If a robot's turning axis overruns, lugs under its slide hit rubber blocks on the fixed deck. This part backs the two blocks and passes the blow to the deck.

Datum: the turning axis and the deck's top face.

- The deck has a recess 2 mm deep, from radius 71.8 to 90.2 and 29.1 mm to each side of the radial centre line, with 3.5 mm corners. Two M4 threads lie in it at radius 81, 5 mm to each side.
- The blocks are 18 × 18 × 10 mm. Their outer faces must stand 29 mm to each side of the centre line, at radius 72 to 90.
- A plate turns 11 mm above the deck.
- The drive's peak is 98 N m, in either direction, and the slide turns at up to 160° a second.
- The slide is 75 mm wide to each side. On one side a tab, level with the axis, stands out to 82 mm. With the slide turned across, the fixing must be reachable from above.
- 200 a year.

98 N m at the blocks' mean radius of 81 mm is a push of 1210 N along the deck. A running slide hits harder. I estimate the inertia of slide and geared drive at 1.2 kg m², so at 160° a second (2.8 rad/s) they bring 0.5 × 1.2 × 2.8² = 4.7 J. If the rubber stops them in 9 mm, half its length, against the drive and with a force that rises evenly, the peak is 2 × (4.7 / 0.009 + 1210) = 3500 N. Screws alone would have to hold that by friction, so the recess takes it.

I mill the stop from aluminium 6061-T6. Its 2 mm base is 18 × 58 mm and fills the recess with 0.1 mm of play at each end. Between its 4 mm corners a 10 mm straight edge bears on the recess: 3500 / (10 × 2) = 175 MPa. The alloy yields at 276 MPa, which leaves a factor of 1.6 for what I have estimated of inertia and rubber.

The middle block is 22 mm long, which leaves an 18 mm seat for a rubber block on each side. It rises 10 mm, the full height of the rubber, and passes 1 mm under the turning plate. Two M4 screws only hold the stop down. Their heads are sunk in the block, at radius 81, so a key passes outside the slide's 75 mm edge, if the side without the tab is turned over the stop.

The model, in build123d:

```python
"""Turn stop. Backs the two turn buffers, which are bonded to it. It comes out with the slide turned across the deck. The turning axis stands at x = 24, and the deck's top face lies at z = 179."""

from build123d import *

X, Y, Z = Vector(1, 0, 0), Vector(0, 1, 0), Vector(0, 0, 1)
HERE = Location()
CUT = Mode.SUBTRACT
BOTH = (1, -1)  # far side, near side
BEAM_TOP = 179
AXIS_X = 24
STOP_R, STOP_HALF, STOP_SUNK, STOP_HIGH, BUFFER_LENGTH = (72, 90), 11, 2, 10, 18
STOP_X, STOP_REACH = [AXIS_X + r for r in STOP_R], STOP_HALF + BUFFER_LENGTH
METRIC = {2: (0.4, 1.6, 2.4, 4.5, 3.8, 1.5), 3: (0.5, 2.5, 3.4, 6, 5.5, 2.5), 4: (0.7, 3.3, 4.5, 7.5, 7, 3),
          5: (0.8, 4.2, 5.5, 9.5, 8.5, 4), 6: (1, 5, 6.6, 11, 10, 5)}
CAP = "ISO4762"


def facing(point, way, across=None):
    """A place at the point, with its z along way and its x along across."""
    return Plane(point, x_dir=across, z_dir=way).location


def copies(name, count):
    return [f"{name}-{k + 1}" for k in range(count)]


class Screws:
    """Equal screws whose heads face way and bear at the seats; they pass through grip. The set repeats in each frame."""

    def __init__(self, name, kind, d, length, way, grip, seats, frames=(HERE,)):
        self.name, self.kind, self.d, self.length, self.grip = name, kind, d, length, grip
        self.own = [facing(seat, way) for seat in seats]
        self.places = [frame * place for frame in frames for place in self.own]
        self.copies = copies(name, len(self.places))
        self.size = f"{kind} M{d}x{length}"


STOP_SCREWS = Screws("Turn stop screw", CAP, 4, 12, Z, 6.5, [(sum(STOP_X) / 2, s * 5, BEAM_TOP - STOP_SUNK + 6.5) for s in BOTH])


def outline(points):
    """A sketch through the points; a third number rounds that corner."""
    with BuildSketch() as sketch:
        Polygon(*[p[:2] for p in points], align=None)
        for x, y, radius in (p for p in points if len(p) > 2 and p[2]):
            fillet(sketch.vertices().sort_by_distance((x, y, 0))[0], radius)
    return sketch.sketch


def oblong(us, vs, radius=0):
    (u0, u1), (v0, v1) = sorted(us), sorted(vs)
    return [(u0, v0, radius), (u1, v0, radius), (u1, v1, radius), (u0, v1, radius)]


def prism(axis, span, section, mode=Mode.ADD):
    """Extrudes a sketch or list of corners over the span of an axis. It is drawn in (y, z) for X, (x, z) for Y, (x, y) for Z."""
    low, high = sorted(span)
    plane = Plane.YZ.offset(low) if axis == X else Plane.XZ.offset(-low) if axis == Y else Plane.XY.offset(low)
    extrude(plane * (outline(section) if isinstance(section, list) else section), high - low, dir=axis, mode=mode)


def holes(places, d, top, bottom):
    with Locations(*[place * Pos(0, 0, (top + bottom) / 2) for place in places]):
        Cylinder(d / 2, abs(top - bottom), mode=CUT)


def clearance(screws, places=None, sunk=0):
    """Clearance holes; sunk counterbores them."""
    places = screws.places if places is None else places
    holes(places, METRIC[screws.d][2], 0, -screws.grip)
    if sunk:
        holes(places, METRIC[screws.d][3], sunk, 0)


with BuildPart() as stop:
    prism(Z, (BEAM_TOP - STOP_SUNK, BEAM_TOP), oblong(STOP_X, (-STOP_REACH, STOP_REACH), 4))
    prism(Z, (BEAM_TOP, BEAM_TOP + STOP_HIGH), oblong(STOP_X, (-STOP_HALF, STOP_HALF)))
    clearance(STOP_SCREWS, sunk=STOP_HIGH)

result = stop.part
```
